A spraying drone keeps its electronics on a flat plate, 206 by 284 mm, under a plastic canopy, and this part must keep pesticide mist from creeping in under the canopy's rim. The rim is 1.4 mm thick, measures 204 by 282 mm outside, and comes to rest 2 mm above the plate. Measured from the plate's centre, tube clamps stand on the plate from x = ±103 mm outward, and cable grommets reach out to x = ±93.5 mm. At y = ±120 mm the canopy's long sides have notches for the frame's cross tubes, four in all, 29.5 mm wide and open to the rim; the canopy's sides lean inward, so the clamps stand about 1 mm outside the notches at the rim and 3 mm at their top. Four blocks bonded inside the canopy stand on the plate from x = ±87 to ±96.3 mm and set the rim's height; from there outward their underside is 3.2 mm above the plate. An M3 screw through a 3.4 mm hole in the plate holds each block down. The canopy comes off for service, and 300 seals are needed a year.

The rim stops 2 mm above the plate, so the seal has to be soft and thicker than that gap. I take 3 mm closed-cell EPDM foam, which the rim squeezes by a third; open-cell foam would soak up the spray and let it through.

It is one closed ring, laser-cut from sheet, so there is no butt joint to leak and no tool to pay for. In the four notches no rim presses on it, and it is only a 3 mm sill. The clamps keep direct spray out of them, but fine mist can still pass the slit, which is 1 to 3 mm wide. The notches' lower corners lie 8 mm from the tube, so closing them takes a block of the same foam round each tube, standing on this ring and pressing against the inside of the canopy's wall all round the notch; this flat ring can't replace it. The outside is 205 by 283 mm. That leaves 0.5 mm to the plate's long edges and to the clamps at x = 103.

The band is 6 mm wide, though the rim is only 1.4 mm. The rim lands near the outer edge with about 4 mm of foam inside it, so the band has enough area to be bonded down. A canopy that sits off centre moves outward on one side, where only 0.5 mm of foam lies outside the rim; its screws have 0.2 mm of play to each side in their holes, so it still seals. Its inner edge, at x = 96.5, stays 3 mm clear of the grommets, but only 0.2 mm clear of the canopy's blocks, so the band can't be made wider. The outer corners have a 5 mm radius and the inner ones 2 mm.

The part in FreeCAD (millimetres):

```python
"""Canopy seal."""

import FreeCAD as App
import Part
from FreeCAD import Vector

PLATE_X = 103
PLATE_Y = 142
CANOPY_R = 5
SEAL_T, SEAL_W, SEAL_EDGE = 3, 6, 0.5  # the rim squeezes the foam by a third


def rounded_block(half_x, half_y, height, radius):
    box = Part.makeBox(2 * half_x, 2 * half_y, height, Vector(-half_x, -half_y, 0))
    corners = [e for e in box.Edges if e.BoundBox.ZLength > height / 2]
    return box.makeFillet(radius, corners)


outer = rounded_block(PLATE_X - SEAL_EDGE, PLATE_Y - SEAL_EDGE, SEAL_T, CANOPY_R)
inner = rounded_block(PLATE_X - SEAL_EDGE - SEAL_W, PLATE_Y - SEAL_EDGE - SEAL_W, SEAL_T, 2)

result = outer.cut(inner)
Part.show(result)
```
